One piece is to join two LC plugs and release both with a thumb. Axes 6.25 apart; x in mm from the plugs' fronts, z up from their axes.

Plugs: 4.47 square to 16.5; necks 3.6 wide to 18.3; 4.47 square again to 21.6, with sharp lower corners. Boots of 5.8 diameter follow. The port's face is at x 12.1.

Latches: each has a lever, 2.5 wide, ending at x 13.2 with its top at z 7.8. Both must go down together by about 2.7 and rise freely again. Thumb force below 20 N. Passing cables must not snag on the levers.

Room: 15 wide, 14 high. It is pressed on from above without tools, after the plugs are tested, and must hold the pitch. V-0 plastics; our presses fill thin sections only with free-flowing melts. 100,000 a year.

The trigger must bend 2.7 many times, so it has to be thin, and a thin section needs a melt that flows. PA6 V0 does both, moulded along the plugs' axis.

A bridge with three legs drops over the rear squares. Hooks of 0.6 outside and 0.35 inside snap under the lower corners, with sloped lead-ins. A rib 2.55 wide between the necks fixes the clip lengthwise. Ahead of x 16.5 only two outer cheeks continue, along the housings.

The trigger, 0.55 thick and 10 wide, curls up from the rear edge. It rises forward at 20 degrees to x 13.0, outside the port and just above both levers. Starting at the rear gives it the longest bending length, and cables slide up its slope. Four ribs give the thumb grip.

Pressed by 2.7, the trigger's tip also swings forward by about 0.7. A trigger that reached to x 12.4 would be outside the port only at rest: pressed, it would come to x 11.7, which is 0.4 past the port's face, and a port that stands higher than about z 5.2 there would stop it before the levers are down. Ending at x 13.0, it comes to about 12.3 and stays 0.2 clear of the face. At rest it still covers the last 0.2 of the levers, and pressing slides it further over them.

The clip is 13.2 wide and 11.6 high. Force, about 7 N, and trigger strain, about 2.3%, are estimates to be tested.

The model, in FreeCAD:

```python
"""LC clip."""

import math

import FreeCAD as App
import Part
from FreeCAD import Vector

DRAFT, PLAY = 0.5, 0.1
LC_PITCH = 6.25
LC_SQUARE = 4.47
LC_L = 16.5
LC_LATCH_X = (1.3, 13.2)
KNOB_Z = 7.8
KNOB_R = 0.4
LC_NECK_W = 3.6
LC_NECK_END = 18.3
LC_CLIP_W, LC_CLIP_X, LC_CLIP_WALL = 13.2, (14.7, 21.6), 1.05
BRIDGE_Z = LC_SQUARE / 2 + LC_CLIP_WALL
LC_NOTCH_W, LC_NOTCH_H = 0.8, 1.3
LC_HOOK, LC_INNER_HOOK = 0.6, 0.35
TRIGGER_W, TRIGGER_TIP, TRIGGER_R = 10, 13.0, 1.8  # pressed, the tip swings 0.7 forward, and the port's face is at 12.1
TRIGGER_T, TRIGGER_ANGLE = 0.55, 20
TRIGGER_RIBS, TRIGGER_RIB_R = [TRIGGER_TIP + 0.8 + 1.2 * k for k in range(4)], 0.35


def block(x0, x1, w, h, y=0, z=0):
    """A box from x0 to x1, centred on y and z."""
    return Part.makeBox(x1 - x0, w, h, Vector(x0, y - w / 2, z - h / 2))


def trigger_z(x):
    """The height of the middle of the trigger's pad, which lies just over the latches' knobs."""
    slope = math.radians(TRIGGER_ANGLE)
    return KNOB_Z - KNOB_R + (KNOB_R + TRIGGER_T / 2 + PLAY / 2) / math.cos(slope) + (LC_LATCH_X[1] - KNOB_R - x) * math.tan(slope)


(front, back), half, room = LC_CLIP_X, LC_SQUARE / 2, LC_SQUARE + PLAY
foot, root = -half - 1, back - TRIGGER_T / 2
inner, outer = (LC_PITCH - room) / 2 + LC_INNER_HOOK, (LC_PITCH + room) / 2 - LC_HOOK
middle = (front + back) / 2
length = (back - front) / 2
draft = length * math.tan(math.radians(DRAFT))  # what each wall loses from the middle to an end


def drafted(w, h, r0, r1, x=0, y=0):
    """A w by h core along z, with a rounded border that goes from r0 to r1 wide."""
    axis = Vector(0, 0, 1)
    parts = []
    for a, b, angle in ((w, h, 0), (h, w, 90)):
        points = [
            Vector(-a / 2 - r0, -b / 2, 0),
            Vector(a / 2 + r0, -b / 2, 0),
            Vector(a / 2 + r1, -b / 2, length),
            Vector(-a / 2 - r1, -b / 2, length),
        ]
        slab = Part.Face(Part.makePolygon(points + points[:1])).extrude(Vector(0, b, 0))
        parts.append(slab.rotated(Vector(), axis, angle))
    for k, (sx, sy) in enumerate([(1, 1), (-1, 1), (-1, -1), (1, -1)]):
        corner = Part.makeCone(r0, r1, length, Vector(), axis, 90)
        parts.append(corner.rotated(Vector(), axis, 90 * k).translated(Vector(sx * w / 2, sy * h / 2, 0)))
    return parts[0].multiFuse(parts[1:]).removeSplitter().translated(Vector(x, y, 0))


# A bridge with three legs, which hook under both edges of each plug
# It is drawn upright, with the clip's y and z as x and y, and then laid along x
rear = drafted(LC_CLIP_W - 0.8, BRIDGE_Z - foot - 0.8, 0.4, 0.4 - draft, y=(BRIDGE_Z + foot) / 2)
socket = drafted(room, LC_SQUARE, 0, draft, x=LC_PITCH / 2)
lip, drop = -half - 0.3, 0.7
mouth = []
for y, side, run in (
    (outer, 1, 0),
    (outer, 1, LC_HOOK + PLAY),
    (inner, -1, 0),
    (inner, -1, -LC_INNER_HOOK - PLAY),
):
    fall = Vector(run, -drop, 0)
    shift = side * draft * fall.Length / drop
    points = [
        Vector(LC_PITCH / 2, lip, 0),
        Vector(y, lip, 0),
        Vector(y + shift, lip, length),
        Vector(LC_PITCH / 2, lip, length),
    ]
    wall = Part.Face(Part.makePolygon(points + points[:1]))
    mouth.append(wall.translated(fall * -1).extrude(fall * 3))
socket = socket.multiFuse(mouth).removeSplitter()
rear = rear.cut(socket).cut(socket.mirror(Vector(), Vector(1, 0, 0)))
clip = rear.fuse(rear.mirror(Vector(), Vector(0, 0, 1))).removeSplitter()
clip = clip.rotated(Vector(), Vector(1, 1, 1), 120).translated(Vector(middle, 0, 0))
clip = clip.cut(block(front, LC_L, LC_PITCH + room + PLAY, 2 * LC_SQUARE))  # only two cheeks reach along the housings
clip = clip.fuse(block(LC_L + PLAY / 2, LC_NECK_END - PLAY / 2, LC_PITCH - LC_NECK_W - PLAY, LC_SQUARE + 2 * PLAY))  # ribs, in the rear bodies' necks

# The trigger curls up from the rear edge and reaches over both latches
turn = 90 - TRIGGER_ANGLE
bend_x = root - TRIGGER_R
bend_z = trigger_z(root) - TRIGGER_R * math.tan(math.radians(turn / 2))


def at(x, z):
    """A point on the trigger's side."""
    return Vector(x, -TRIGGER_W / 2, z)


def bend(r, angle):
    """A point on the trigger's bend, at a radius and an angle from the x axis."""
    a = math.radians(angle)
    return at(bend_x + r * math.cos(a), bend_z + r * math.sin(a))


r_in, r_out = TRIGGER_R - TRIGGER_T / 2, TRIGGER_R + TRIGGER_T / 2
tip_z = trigger_z(TRIGGER_TIP)
tip_dx = TRIGGER_T / 2 * math.sin(math.radians(TRIGGER_ANGLE))
tip_dz = TRIGGER_T / 2 * math.cos(math.radians(TRIGGER_ANGLE))
start = at(back, BRIDGE_Z - 0.5)
tip_top = at(TRIGGER_TIP + tip_dx, tip_z + tip_dz)
tip_bottom = at(TRIGGER_TIP - tip_dx, tip_z - tip_dz)
end = at(back - TRIGGER_T, BRIDGE_Z - 0.5)
outline = [
    Part.LineSegment(start, bend(r_out, 0)),
    Part.Arc(bend(r_out, 0), bend(r_out, turn / 2), bend(r_out, turn)),
    Part.LineSegment(bend(r_out, turn), tip_top),
    Part.LineSegment(tip_top, tip_bottom),
    Part.LineSegment(tip_bottom, bend(r_in, turn)),
    Part.Arc(bend(r_in, turn), bend(r_in, turn / 2), bend(r_in, 0)),
    Part.LineSegment(bend(r_in, 0), end),
    Part.LineSegment(end, start),
]
trigger = Part.Face(Part.Wire([edge.toShape() for edge in outline])).extrude(Vector(0, TRIGGER_W, 0))
ribs = [
    Part.makeCylinder(TRIGGER_RIB_R, TRIGGER_W, Vector(x, TRIGGER_W / 2, trigger_z(x) + TRIGGER_T / 2 - 0.1), Vector(0, -1, 0))
    for x in TRIGGER_RIBS
]
clip = clip.fuse(trigger.multiFuse(ribs).removeSplitter())
clip = clip.cut(block(back - TRIGGER_T - PLAY, back, LC_NOTCH_W, LC_NOTCH_H, z=half + LC_NOTCH_H / 2))

result = clip.removeSplitter()
Part.show(result)
```
